A printed plastic fingertip slips on a smooth bottle, so each of the four tips on our prosthetic hand needs a soft gripping surface. That makes 800 a year.

Taking the fingertip's hinge as datum, the seat is a flat 6.4 mm below it, from 6.5 to 13.8 mm ahead. From there it curls up round the end of the finger at 6.2 mm radius. The fingertip is 13.6 mm wide at most and narrows toward its end. Above the height of the hinge, its end face holds an opening for the cord's knot, which has to stay clear.

Each tip presses with up to 3.75 N, on the underside for a bottle and on the end for a pinch. Expect sweat, splashes and greasy kitchens. Technicians will replace it when it wears.

Underside and end both grip, so one strip should cover both. I cut it flat from 1.5 mm soft nitrile rubber, which stands grease, and roll it onto the seat with a self-adhesive back. A moulded cap would need a tool for every hand size; a flat strip needs only a new outline, cut with a knife for a small batch.

The strip is 7 mm wide, so it stays on the narrowing tip. It runs along the flat for 7.3 mm and then round the end through 85°. That stops it just below the height of the hinge and leaves the knot's opening free.

Measured at mid-thickness, the blank is 7.3 + 6.95 × 1.48 = 17.6 mm long. Rolling it stretches the outer face by 0.75 / 6.95, about 11%, which soft rubber takes easily. The corners have a 2 mm radius, because square ones would lift first.

The model, in CadQuery:

```python
"""Finger grip."""

import math

import cadquery as cq

TIP_FLAT = -6.4
GRIP, GRIP_CORNER = 1.5, 2  # thickness and corner radius
FINGER_GRIP = dict(flat=TIP_FLAT, start=6.5, curl=13.8, radius=6.2, arc=85, width=7)


def grip_band(thickness, flat, start, curl, radius, arc, **_):
    """From the side, a band on a pad's seat, which runs along the tip's flat and curls up round its end."""

    def bend(r, angle):
        a = math.radians(angle - 90)
        return curl + r * math.cos(a), flat + radius + r * math.sin(a)

    outer = radius + thickness
    return (
        cq.Workplane("YZ")
        .moveTo(start, flat)
        .lineTo(curl, flat)
        .threePointArc(bend(radius, arc / 2), bend(radius, arc))
        .lineTo(*bend(outer, arc))
        .threePointArc(bend(outer, arc / 2), (curl, flat - thickness))
        .lineTo(start, flat - thickness)
        .close()
    )


sizes = FINGER_GRIP

pad = (
    grip_band(GRIP, **sizes)
    .extrude(sizes["width"] / 2, both=True)
    .edges()
    .filter(lambda edge: abs(edge.Length() - GRIP) < 0.01)
    .fillet(GRIP_CORNER)
)

result = pad
```
